This piece guides and seals a 5.97 mm ground steel rod where it leaves a small air cylinder at up to 6.5 bar, with a 3 mm stroke and oil mist outside. Taking the joint between cylinder body and head as datum, the body has a 12 mm bore below it, widening to 12.8 mm over its top 1.1 mm to lead the seal in, and the head a recess 14 mm across and 3.15 mm deep above it, and the head must be centred on the body by this piece. A spring 11 mm across pushes up with 23 to 35 N on its lower face, 3.8 mm below the datum, where a bumper on the rod also presses with 470 N in a knock that tilts the rod with 1.4 N·m; the seals are O-rings of 6 × 1.5 mm on the rod and 10 × 1 mm in the body. The yearly number is 800.

Steel sliding with little grease suits phosphor bronze. Bore, spigot, flange and both grooves are turned in one chucking, because any error between them would tilt the rod or shift the head.

The spigot is 11.97 mm across and the flange 13.97 mm, each with 0.03 mm of play, so the flange centres the head. The flange is 3 mm thick in a 3.15 mm recess. The spring holds it up against the head, and the play ensures that the head still closes on the body.

The rod seal's groove lies mostly at the height of the flange, where there is most metal round its 8.45 mm floor. The body seal sits lower on the spigot, in a groove with a 10.4 mm floor that squeezes its cord by 20%. Plain bore remains on both sides of the rod seal to guide the rod.

CAD program (build123d, mm):

```python
"""Rod bush, flange up; drawn with its lower face at zero, 3.8 mm below the joint between body and head."""

from math import radians, tan
from build123d import *

LEAD = 0.3  # lead-in of seats and spigots
FIT = 0.03  # play of running and locating fits
BASE_T = 1.2
BODY_H = 26.5
BUSH_SEAT = 12
RING_T = 1
RING_Z = 1.5
END_PLAY = 0.15  # of the plug and the bush in their seats
STROKE = 3
PISTON_T = 3.8
FOOT_H = 2.7
HUB_H = 6
ROD_D = 6
BUSH_FLANGE_D, BUSH_FLANGE_T = 14, 3  # also the head's pilot
BUSH_SEAL_Z, ROD_SEAL_Z = 1.7, 4.6
PLUG_T = 4.5
PLUG_CUP_L = 2.8
BUMPER_T = 1.5
ROD_GROOVE = (8.45, 2)
BUSH_GROOVE = (10.4, 1.4)
PISTON_H = FOOT_H + PISTON_T + HUB_H
# Z_HEAD to Z_BUSH are heights above the gripper's underside
Z_HEAD = BASE_T + BODY_H
Z_PLUG = BASE_T + RING_Z + RING_T
Z_PLUG_BUMPER = Z_PLUG + PLUG_T - PLUG_CUP_L
Z_PISTON = Z_PLUG_BUMPER + BUMPER_T
Z_BUMPER = Z_PISTON + PISTON_H
Z_BUSH = Z_BUMPER + BUMPER_T + STROKE
BUSH_SPIGOT_L = Z_HEAD + END_PLAY - Z_BUSH  # the spring holds the flange up against the head
BUSH_L = BUSH_SPIGOT_L + BUSH_FLANGE_T
STANDING = (Align.CENTER, Align.CENTER, Align.MIN)
HANGING = (Align.CENTER, Align.CENTER, Align.MAX)
UP = (0, 0, 1)
DOWN = (0, 0, -1)


def facing(normal, *points):
    """Places for holes in a face that looks along normal."""
    return Locations(*[Plane(origin=p, z_dir=normal).location for p in points])


def hole(d, depth, mouth=0.0, angle=45):
    """A hole at each current place, with a chamfer of width mouth at angle to its axis."""
    Cylinder(d / 2, depth, align=HANGING, mode=Mode.SUBTRACT)
    if mouth:
        Cone(d / 2, d / 2 + mouth, mouth / tan(radians(angle)), align=HANGING, mode=Mode.SUBTRACT)


def groove_section(inner_d, outer_d, width, z):
    """Section of a ring groove about Z, centred on height z."""
    with BuildSketch(Plane.XZ) as section:
        with Locations(((inner_d + outer_d) / 4, z)):
            Rectangle((outer_d - inner_d) / 2, width)
    return section.sketch


def rim(part, d, z):
    """The circular edges of diameter d at height z."""
    circles = part.edges().filter_by(GeomType.CIRCLE)
    return [e for e in circles if abs(2 * e.radius - d) < 1e-4 and abs(e.arc_center.Z - z) < 1e-4]


with BuildPart() as bush:
    Cylinder((BUSH_SEAT - FIT) / 2, BUSH_SPIGOT_L, align=STANDING)
    with Locations((0, 0, BUSH_SPIGOT_L)):
        Cylinder((BUSH_FLANGE_D - FIT) / 2, BUSH_FLANGE_T, align=STANDING)
    chamfer(rim(bush, BUSH_SEAT - FIT, 0) + rim(bush, BUSH_FLANGE_D - FIT, BUSH_L), LEAD)
    for normal, z in ((DOWN, 0), (UP, BUSH_L)):
        with facing(normal, (0, 0, z)):
            hole(ROD_D, BUSH_L, LEAD)
    revolve(groove_section(BUSH_GROOVE[0], BUSH_SEAT, BUSH_GROOVE[1], BUSH_SEAL_Z), Axis.Z, mode=Mode.SUBTRACT)
    revolve(groove_section(ROD_D / 2, *ROD_GROOVE, ROD_SEAL_Z), Axis.Z, mode=Mode.SUBTRACT)

result = bush.part
```
